- The load-bearing core of a robot's stiff arm, hidden in plastic shells.
- Datum: the shoulder axis and the face of the shaft's flange. "Out" is away from the body.
- Flange: 46 mm across, four M4 threads on a 36 mm circle at 45 degrees, and a 16 mm pilot 3.5 mm high.
- Upper shells: M4 screws on the centre line, 42 mm above the axis, bearing at 0 out, and 118 and 168 mm below it, bearing at 34 mm out.
- Forearm shells: the same at 236 and 282 mm below, 34 mm out.
- Hand: slips on from below and takes a tongue up to 20 mm wide, centred 38 mm out, down to 454 mm.
- Room front to back: 60 mm above the wrist, 42 mm from 348 mm down.
- Load: 100 N in any direction at the fingers, 490 mm below the axis.
- 800 a year.

A sideways pull bends the arm most at the lower flange screws: 100 N × 477 mm = 47.7 N·m. A flat bar is the cheapest core, and there it needs thickness. With 8 mm, and 36.3 mm of width left beside the holes, the stress is 123 MPa. 5052-H32 yields at about 160 and bends cold, here at a 12 mm inner radius.

The shells' middle lies further out than the flange, so the bar is jogged by 34 mm between 42 and 96 mm below the axis. One laser-cut blank and two bends do it.

The top is a disc of 52 mm round the flange screws, with a 16.3 mm hole for the pilot and an 18 mm tongue up to the crown screw. The bar is 36 mm wide down to 300 mm, then tapers to 20 mm and runs on into the hand, so a pull on the fingers goes into metal. Its tip is chamfered to find the hand's socket. All screw holes are 4.5 mm.

The part in FreeCAD (millimetres):

```python
"""Arm spine. A jogged flat bar from the shoulder flange through the forearm, with a tang in the hand.

The shoulder axis is the x axis, x points out and z up; the face of the shaft's flange lies at x = 186.
"""

import math
import FreeCAD as App
import Part
from FreeCAD import Vector

SPINE_T, SPINE_W, SPINE_BEND, SPINE_TOP_X, SPINE_X = 8, 36, 12, 186, 220
SPINE_JOG, SPINE_END, SPINE_DISC = (42, 96), 300, 26
TANG_W, TANG_TAPER, TANG_END, TANG_LEAD = 20, 36, 454, 3  # the spine runs on into the fingers
UPPER_SCREWS, FORE_SCREWS, CROWN_SCREW = (118, 168), (236, 282), -42
FLANGE_PCD = 36
PILOT_D = 16


def folded(points, t, width, bend=None):
    """A strip of sheet, bent at that inner radius or at one thickness: points (x, z) run along one face, the metal lies to their left, and it is as wide to both sides of the xz plane."""
    points = [Vector(x, 0, z) for x, z in points]
    ways = [(b - a).normalize() for a, b in zip(points, points[1:])]
    lefts = [Vector(-w.z, 0, w.x) for w in ways]
    mitres = [lefts[0], *((a + b) * (1 / (1 + a.dot(b))) for a, b in zip(lefts, lefts[1:])), lefts[-1]]
    others = [p + m * t for p, m in zip(points, mitres)]
    profile = Part.Face(Part.makePolygon(points + others[::-1] + points[:1]))
    profile.translate(Vector(0, -width / 2, 0))
    part = profile.extrude(Vector(0, width, 0))
    for k in range(1, len(points) - 1):
        inner, outer = (others[k], points[k]) if ways[k - 1].cross(ways[k]).y < 0 else (points[k], others[k])
        for corner, radius in ((inner, bend or t), (outer, (bend or t) + t)):
            part = part.makeFillet(radius, [e for e in part.Edges if e.CenterOfMass.distanceToPoint(corner) < 0.001])
    return part


def circle_of(pcd, count=4):
    return [(pcd / 2 * math.cos(a), pcd / 2 * math.sin(a)) for a in (math.radians(360 * (k + 0.5) / count) for k in range(count))]


UPPER_SEATS = [(CROWN_SCREW, SPINE_TOP_X, SPINE_TOP_X + SPINE_T), *((drop, SPINE_X, SPINE_X + SPINE_T) for drop in UPPER_SCREWS)]
FORE_SEATS = [(drop, SPINE_X, SPINE_X + SPINE_T) for drop in FORE_SCREWS]

start, end = SPINE_JOG
top = 10 - CROWN_SCREW
part = folded([(SPINE_TOP_X, top), (SPINE_TOP_X, -start), (SPINE_X, -end), (SPINE_X, -TANG_END)], SPINE_T, 2 * SPINE_DISC + 4, SPINE_BEND)

# the outline seen along the shoulder axis, with a round-ended lug for the crown screw
x0, depth = SPINE_TOP_X - 5, 60
along = Vector(1, 0, 0)
lug_r = 18 / 2
lug_z = top - 1 - lug_r
half = [(lug_r, lug_z), (lug_r, 0), (SPINE_W / 2, 0), (SPINE_W / 2, -SPINE_END), (TANG_W / 2, -SPINE_END - TANG_TAPER), (TANG_W / 2, 2 * TANG_LEAD - TANG_END), (TANG_W / 2 - TANG_LEAD, -TANG_END)]
corners = [Vector(x0, -y, z) for y, z in half] + [Vector(x0, y, z) for y, z in half[::-1]]
edges = [Part.LineSegment(a, b).toShape() for a, b in zip(corners, corners[1:])]
edges.append(Part.Arc(corners[-1], Vector(x0, 0, lug_z + lug_r), corners[0]).toShape())
outline = Part.Face(Part.Wire(edges)).extrude(along * depth)
outline = outline.fuse(Part.makeCylinder(SPINE_DISC, depth, Vector(x0, 0, 0), along)).removeSplitter()

holes = [Part.makeCylinder(4.5 / 2, depth, Vector(x0, y, z), along) for y, z in circle_of(FLANGE_PCD) + [(0, -drop) for drop, _, _ in UPPER_SEATS + FORE_SEATS]]
holes.append(Part.makeCylinder(PILOT_D / 2 + 0.15, depth, Vector(x0, 0, 0), along))

result = part.common(outline).cut(holes).removeSplitter()
Part.show(result)
```
